A printing table slides on pads on a steel deck, and two of these parts hang from it through 56 mm holes in the deck to keep it from tipping when someone leans on its front edge with 600 N. Measured down from the table's underside, the deck's underside is at 9 mm; a disc 7.9 mm thick, tapped M16, must be set to 0.1 mm below it and locked by an 8 mm nut, and at 38 mm a spring 18 mm across, of 2.5 mm wire, hooks on and pulls sideways with up to 118 N. Above, a 4.76 mm plate with an 11 mm hole covers an aluminium rib tapped M10, 20 mm deep; the lean, 176 mm ahead of the pads against 124 mm behind them, leaves about 550 N after the table's 300 N of weight, which one part may take alone, and 400 are needed a year where wash-up fluid drips.

One turned part does two jobs: it carries the disc and anchors the spring. Free-cutting steel suits its two threads and groove, and zinc protects it from drips.

The M10 end is 22 mm long, so 17 mm of it enters the rib, enough for a thread in aluminium. The M16 part's shoulder seats on the table's underside. The weakest section is the 7.75 mm relief above that shoulder, where a central pull of 550 N makes 550 / 47 = 12 N/mm². The spring's 118 N x 38 mm = 4.5 N m would add 98 N/mm² without the shoulder's support, and a lean that loads only the disc's rim is to be tested.

The M16 part reaches 27 mm down, which holds the disc and its nut with a little to spare. Below it is a 10 mm peg, 20 mm long, for the spring's hook. The head under the peg is 13 mm across: it keeps the hook from slipping off, yet the M16 disc and nut pass over it from below. A 5 mm cross hole in the head takes a tommy bar for tightening.

The model, in build123d:

```python
"""Hold down stud."""

from functools import cache
from build123d import *

X = Vector(1, 0, 0)
Z = Vector(0, 0, 1)
CUT = Mode.SUBTRACT
INCH = 25.4
SHEET_2 = 1.9
PLATE_5 = 4.76
PITCH = {3: 0.5, 4: 0.7, 5: 0.8, 6: 1, 8: 1.25, 10: 1.5, 12: 1.75, 16: 2}
TABLE_Z = 860
CORE_H = 1.5 * INCH
CORE_Z = TABLE_Z - SHEET_2 - CORE_H
TABLE_LOW = CORE_Z - PLATE_5
HOLD_DOWN_THREAD = 16
TABLE_SPRING_Z = 777
TABLE_SPRING_D = 18
TABLE_SPRING_PEG = 10


def spots(points, way=Z, frame=Location()):
    """A place at each point of the frame, with its z along way."""
    return [frame * Location(Plane(Vector(point), z_dir=way)) for point in points]


def across(width, middle=0):
    return middle - width / 2, middle + width / 2


def boss(d, points, way, length, mode=Mode.ADD):
    with Locations(*spots(points, way)):
        Cylinder(d / 2, length, align=(Align.CENTER, Align.CENTER, Align.MIN), mode=mode)


def drill(d, points, way, depth):
    boss(d, points, way, depth, CUT)


def stud_end(d, shoulder, tip):
    """The profile of a threaded end, from its tip to the relief at its shoulder."""
    way, root = 1 if tip > shoulder else -1, relief_size(d)
    return (0, tip), (root, tip), (d, tip - way * (d - root) / 2), (d, shoulder + way * 2 * PITCH[d]), (root, shoulder + way * 2 * PITCH[d]), (root, shoulder)


def relief_size(d):
    return d - 1.5 * PITCH[d]


def outline(*corners):
    """A sketch through corners (u, v) or (u, v, radius)."""
    with BuildSketch(mode=Mode.PRIVATE) as sketch:
        Polygon(*(corner[:2] for corner in corners), align=None)
        for corner in corners:
            if len(corner) == 3:
                fillet(sketch.vertices().sort_by_distance((*corner[:2], 0))[0], corner[2])
    return sketch.sketch


def turned(*profile, mode=Mode.ADD):
    """Revolves a profile of (diameter, z) about z."""
    revolve(Plane.XZ * outline(*((corner[0] / 2, *corner[1:]) for corner in profile)), Axis.Z, mode=mode)


@cache
def make_hold_down_stud():
    """The disc that keeps the table on its pads screws along it; a table spring hooks on the peg below."""
    (end, peg), root = across(TABLE_SPRING_D + 2, TABLE_SPRING_Z - TABLE_LOW), relief_size(HOLD_DOWN_THREAD)
    with BuildPart() as stud:
        turned(*stud_end(10, 0, 22), (HOLD_DOWN_THREAD, 0), (HOLD_DOWN_THREAD, peg + 1.5), (root, peg), (TABLE_SPRING_PEG, peg), (TABLE_SPRING_PEG, end), (root, end), (root, end - 9), (root - 2, end - 10), (0, end - 10))
        drill(5, [(-root / 2, 0, end - 4.5)], X, root)  # for a tommy bar
    return stud.part


result = make_hold_down_stud()
```
